Job: push a hoist's ratchet drum round as the hand lever goes down. Datum is the drum axis, with x along the lever, z up and y along the axis.

The ratchet has 16 radial-faced teeth, root 39.5 and tips 45 mm radius, at y 16 to 24. The pawl meets a tooth 40° below the lever's line and pushes with 3.9 kN. It swings on a 9.9 mm shaft at x 70. Along the shaft it has from y 16.9 (a neighbour's boss) to y 31.25 (the lever's arm). The frame's cheek fills y 25 to 31 and comes within 12 mm of the shaft's axis.

A hairpin spring of 1.2 mm wire hooks in 21 mm from the shaft, 35° below the line, and can also hold the pawl 17° out, against the lever's cross wall, whose face is at x 94. A wire finger on the frame, 1.6 mm thick at y 14.1, starts 54 mm from the drum axis and runs outward. The working pawl must pass inside it; the pawl held out must catch it, to lower the load.

We build 3,000 a year, for outdoor use.

Two jobs shape this piece: a heavy push on a tooth, and a light touch on a wire finger. I cast it in 42CrMo4 by the lost-wax process, which forms hub and ear in one. It is then hardened, ground in the bore and zinc plated.

The blade is 7 mm thick, y 17 to 24. Its nose face is radial, so it lies flat on the tooth, and the thrust line passes 11 mm inside the pivot: load draws it in. Held out 17°, where its tail meets the lever's wall, the nose is 53 mm from the axis, well past the tips.

A hub of 8.5 mm radius runs on to y 31. It makes the bore 14 mm long against tilting and stays 3.5 mm off the cheek.

The ear is a 4 mm stub reaching y 12.5, across the finger's plane. Its centre is 47.5 mm from the drum axis in work, so the stub passes about 4 mm clear of the finger's tip. On the way back the nose rides over the tooth tips, the ear's centre rises to as much as 50.9 mm, and the gap can shrink to under 1 mm at the wire's corner, so the finger must not be set further in. With the pawl out it moves to 56.7 mm and meets the finger's side. A 1.5 mm hole takes the hairpin.

CAD program (FreeCAD, mm):

```python
"""Drive pawl."""

from math import cos, radians, sin, tan

import FreeCAD as App
import Part
from FreeCAD import Vector


def polar(radius, angle):
    return radius * cos(radians(angle)), radius * sin(radians(angle))


HANDLE_AT = -27.5
END_PLAY = 0.25  # at each thrust face; together they take up the castings' scatter
FRAME_OUT = 31
TEETH = 16
ROOT_R = 39.5
PITCH = 360 / TEETH
RATCHET_Y = 16, 24
FAR_ARM_Y = FRAME_OUT + END_PLAY
DRIVE_AT = 70
PAWL_BORE = 10
PAWL_HUB_R = 8.5
PAWL_Y = RATCHET_Y[0] + 1, RATCHET_Y[1]  # clear of the drum's rim
DRIVE_NOSE = -3 * PITCH - HANDLE_AT
DRIVE_PAWL = [(*polar(ROOT_R + 0.15, DRIVE_NOSE), 0.5), (*polar(46, DRIVE_NOSE), 1), (50, -19.5, 20), (67, -11, 8), (79, -14, 8), (89.3, -21, 2),
              (91, -10, 3), (81, -3, 6), (79, 10.5, 8), (64, 10, 9), (55, -3, 20), (45, -15, 10)]
EAR_AT, EAR_D, EAR_H = polar(47.5, -24), 4, 4.5  # passes inside the frame spring's finger when lifting, and catches it when the pawl is held out
TOGGLE_HOLE = 1.5
TOGGLE_ON_PAWL = polar(21, -35)


def outline(corners, y):
    """A face across the shafts at y, each corner (x, z, radius) rounded."""
    points = [Vector(x, y, z) for x, z, _ in corners]
    arcs = []
    for i, (x, z, radius) in enumerate(corners):
        corner = points[i]
        back = (points[i - 1] - corner).normalize()
        ahead = (points[(i + 1) % len(points)] - corner).normalize()
        half = back.getAngle(ahead) / 2
        reach = radius / tan(half)
        inward = (back + ahead).normalize()
        middle = corner + inward * (radius / sin(half) - radius)
        arcs.append((corner + back * reach, middle, corner + ahead * reach))
    edges = []
    for i, arc in enumerate(arcs):
        edges.append(Part.LineSegment(arcs[i - 1][2], arc[0]).toShape())
        edges.append(Part.Arc(*arc).toShape())
    return Part.Face(Part.Wire(edges))


def rod(d, y0, y1, at=(0, 0)):
    """A cylinder along y."""
    return Part.makeCylinder(d / 2, y1 - y0, Vector(at[0], y0, at[1]), Vector(0, 1, 0))


pawl = outline(DRIVE_PAWL, PAWL_Y[0]).extrude(Vector(0, PAWL_Y[1] - PAWL_Y[0], 0))
pawl = pawl.fuse(rod(2 * PAWL_HUB_R, PAWL_Y[1], FAR_ARM_Y - END_PLAY, (DRIVE_AT, 0)))
pawl = pawl.fuse(rod(EAR_D, PAWL_Y[0] - EAR_H, PAWL_Y[0], EAR_AT))
pawl = pawl.cut(rod(PAWL_BORE, 0, 40, (DRIVE_AT, 0)))
pawl = pawl.cut(rod(TOGGLE_HOLE, 0, 40, (DRIVE_AT + TOGGLE_ON_PAWL[0], TOGGLE_ON_PAWL[1])))

result = pawl
Part.show(result)
```
